Each wheel of a small electric cart has a motor in its hub and a cover on either side, which turns with the wheel and carries it on a fixed axle. Distances are from the wheel's mid-plane.

- Drum: bore 150, outside 176, end face at 25, six M5 threads on a 163 circle.
- A solid tyre, 50 wide, sits on the drum and mustn't creep off sideways.
- Ball bearing 47 x 14, inner face at 37. Its outer ring turns with the cover and is pushed outboard.
- Brake or encoder parts, up to 108 across, seat inside at 37 and are held by three M4 screws from outside on a 96 circle. The brake gives 20 Nm.
- Winding ends reach 20 from the mid-plane, up to 124 across. Air should reach them.
- A fixed fork plate stands at 55.
- Radial load 1,500 N a cover at worst. Indoors.
- Eight a year.

The cover's main duty is to hold the bearing true to the drum. I turn it from 6061-T6 bar and cut the 149.98 spigot and the bearing seat in one chucking, so they share an axis. The outside follows in a second. The spigot has only 0.01 a side in the drum's 150 bore, because the screws' clearance holes don't centre the cover: with a 149.88 spigot the bearing could sit 0.06 off the drum's axis.

The seat is 46.984, a press fit for an outer ring that turns. The bearing goes in from inside against a 2 mm lip with a 40 bore, which takes the outboard push. The boss ends at 53, 2 short of the fork.

A 110 bore clears the brake and encoder parts by 1 all round. Their seat is a 9 mm web with three 4.5 holes; 20 Nm there is only 139 N a screw.

The flange is 186 across and 5 thick, so it overlaps the tyre's side by 5 and keeps it on the drum. Six 5.5 holes take the drum's screws. Between them six curved windows, 8 wide, are milled to let air to the winding.

CAD program (build123d, mm):

```python
"""Hub cover."""

from functools import cache
from math import cos, radians, sin
from build123d import *

TYRE_W = 50
RIM_BORE = 150
RIM_PCD = 163
FLANGE_D = 186
FLANGE_T = 5
HUB_D = 118
HUB_Z = 46
BOSS_D, BOSS_Z, LIP_BORE, SPIGOT_Z, SPIGOT_BORE, HUB_BORE = 62, 53, 40, 22, 140, 110
WINDOW_R, WINDOW_W, WINDOW_ARC = 65, 8, 30
BEARING_D = 47
BEARING_W = 14
BEARING_Z = 37
DISC_PCD = 96
BEARING_GRIP = 0.016
CUT = Mode.SUBTRACT
CLEAR = {3: 3.4, 4: 4.5, 5: 5.5, 6: 6.6, 8: 9, 10: 11}


def polar(r, angle):
    return r * cos(radians(angle)), r * sin(radians(angle))


def ring(pcd, count, start=0):
    return [polar(pcd / 2, start + 360 * k / count) for k in range(count)]


def shape(points, plane=Plane.XY, radius=0):
    """A polygon as a sketch, with its corners rounded."""
    with BuildSketch(plane) as sketch:
        Polygon(*points, align=None)
        if radius:
            fillet(sketch.vertices(), radius)
    return sketch.sketch


def half_section(points):
    return shape(points, Plane.XZ)


DISC_SCREWS = ring(DISC_PCD, 3)
RIM_SCREWS = ring(RIM_PCD, 6)
FLANGE_Z = TYRE_W / 2
SPIGOT_R, BEARING_SEAT_R = RIM_BORE / 2 - 0.01, (BEARING_D - BEARING_GRIP) / 2  # the spigot alone centres the cover in the drum
COVER_OUTSIDE = [(BOSS_D / 2 - 1, BOSS_Z), (BOSS_D / 2, BOSS_Z - 1), (BOSS_D / 2, HUB_Z), (HUB_D / 2 - 3, HUB_Z), (HUB_D / 2, HUB_Z - 3),
                 (HUB_D / 2, FLANGE_Z + FLANGE_T), (FLANGE_D / 2 - 1, FLANGE_Z + FLANGE_T), (FLANGE_D / 2, FLANGE_Z + FLANGE_T - 1)]
COVER_SPIGOT = [(SPIGOT_R - 0.5, SPIGOT_Z), (SPIGOT_R, SPIGOT_Z + 0.5), (SPIGOT_R, FLANGE_Z), (FLANGE_D / 2, FLANGE_Z)]
COVER_INSIDE = [(SPIGOT_BORE / 2, SPIGOT_Z), (SPIGOT_BORE / 2, FLANGE_Z), (HUB_BORE / 2, FLANGE_Z), (HUB_BORE / 2, BEARING_Z), (BEARING_SEAT_R + 0.5, BEARING_Z),
                (BEARING_SEAT_R, BEARING_Z + 0.5), (BEARING_SEAT_R, BEARING_Z + BEARING_W), (LIP_BORE / 2, BEARING_Z + BEARING_W), (LIP_BORE / 2, BOSS_Z)]
WINDOW_STARTS = [60 * k + 30 - WINDOW_ARC / 2 for k in range(6)]


@cache
def make_hub_cover():
    with BuildPart() as part:
        revolve(half_section([*COVER_OUTSIDE, *COVER_SPIGOT[::-1], *COVER_INSIDE]), Axis.Z)
        with BuildSketch():
            for a in WINDOW_STARTS:
                SlotArc(Edge.make_circle(WINDOW_R, start_angle=a, end_angle=a + WINDOW_ARC), WINDOW_W)
            with Locations(*RIM_SCREWS):
                Circle(CLEAR[5] / 2)
            with Locations(*DISC_SCREWS):
                Circle(CLEAR[4] / 2)
        extrude(amount=BOSS_Z, mode=CUT)
    return part.part


result = make_hub_cover()
```
